A touch-sensing strip is stuck to the thin plastic front of a serving robot's round base. When something knocks it, the plastic gives way and the strip may not respond. A firm backing is needed behind the plastic.

- Datum: the robot's vertical axis and the floor.
- Plastic's inner face: 240 mm radius. It must not be touched at rest.
- Strip: 30 to 43 mm above the floor, out to 52 degrees on each side. Its leads pass inward at 47 degrees.
- Three steel stays come down from the chassis to 24 mm above the floor, at bearings of −35, 0 and 35 degrees. Each is flat and 30 mm wide, with its front face 236 mm from the axis.
- Free height for the part: 22 to 55 mm.
- Load: 100 N anywhere along it, with no lasting bend.
- 3,000 a year; no press tools.

The backing must follow the plastic closely, or the plastic bends before it helps. I roll a strip of 3 mm S355 to a 236.5 mm inner radius. Its outer face is then at 239.5 mm, which leaves 0.5 mm all along.

It is 25 mm high, from 24 to 49 mm, and so covers the strip's height with 6 mm to spare above and below. The arc runs to 52 degrees on each side, with a 3 mm straight end, and so backs the strip to its ends. A bar that stopped short of the leads, at 44 degrees, would leave the last 31 mm of strip at each end with only plastic behind it, and a knock there might go unfelt. The leads and their plugs pass through a 12 mm hole at 47 degrees, 36.5 mm above the floor. Pressed there, the plastic lands on the bar all round the hole.

The free end is the worst place. 100 N acts 58 mm beyond the stay's edge, and the section modulus is 25 × 3² / 6 = 37.5 mm³, so the stress is 155 MPa against a yield of 355. At the hole, 13 mm of height is left under a lever of 24 mm, which gives 123 MPa. The stays are welded on, since bolt heads would fill the 0.5 mm gap. Zinc follows the welding, so that the seams are covered too.

The part in CadQuery (millimetres):

```python
"""Bumper bar. z = 0 is its lower edge, 24 above the floor; x points to the robot's front."""

import math
import cadquery as cq

SIDES = (1, -1)  # left, right
BAR_R, BAR_T, BAR_H, BAR_ARC, BAR_END = 236.5, 3, 25, 52, 3  # it stands 0.5 behind the plastic, and leads a knock through the stays into the chassis
EDGE_LEAD, EDGE_LEAD_Z, LEAD_HOLE_D = 47, 12.5, 12  # the strip's leads and their plugs pass through the bar


def sin(angle):
    return math.sin(math.radians(angle))


def cos(angle):
    return math.cos(math.radians(angle))


def polar(r, bearing):
    return (r * cos(bearing), r * sin(bearing))


def tip(r, side):
    """End of the straight that runs on from the arc of radius r."""
    x, y = polar(r, side * BAR_ARC)
    dx, dy = polar(BAR_END, side * (BAR_ARC + 90))
    return (x + dx, y + dy)


BAR_OUTER = BAR_R + BAR_T

bar = (
    cq.Workplane("XY")
    .moveTo(*tip(BAR_R, -1))
    .lineTo(*polar(BAR_R, -BAR_ARC))
    .threePointArc((BAR_R, 0), polar(BAR_R, BAR_ARC))
    .lineTo(*tip(BAR_R, 1))
    .lineTo(*tip(BAR_OUTER, 1))
    .lineTo(*polar(BAR_OUTER, BAR_ARC))
    .threePointArc((BAR_OUTER, 0), polar(BAR_OUTER, -BAR_ARC))
    .lineTo(*tip(BAR_OUTER, -1))
    .close()
    .extrude(BAR_H)
)

for s in SIDES:
    plane = cq.Plane(
        origin=(*polar(BAR_R + BAR_T / 2, s * EDGE_LEAD), EDGE_LEAD_Z),
        xDir=(0, 0, 1),
        normal=(*polar(1, s * EDGE_LEAD), 0),
    )
    bar = bar.cut(cq.Workplane(plane).circle(LEAD_HOLE_D / 2).extrude(2 * BAR_T, both=True))

result = bar
```
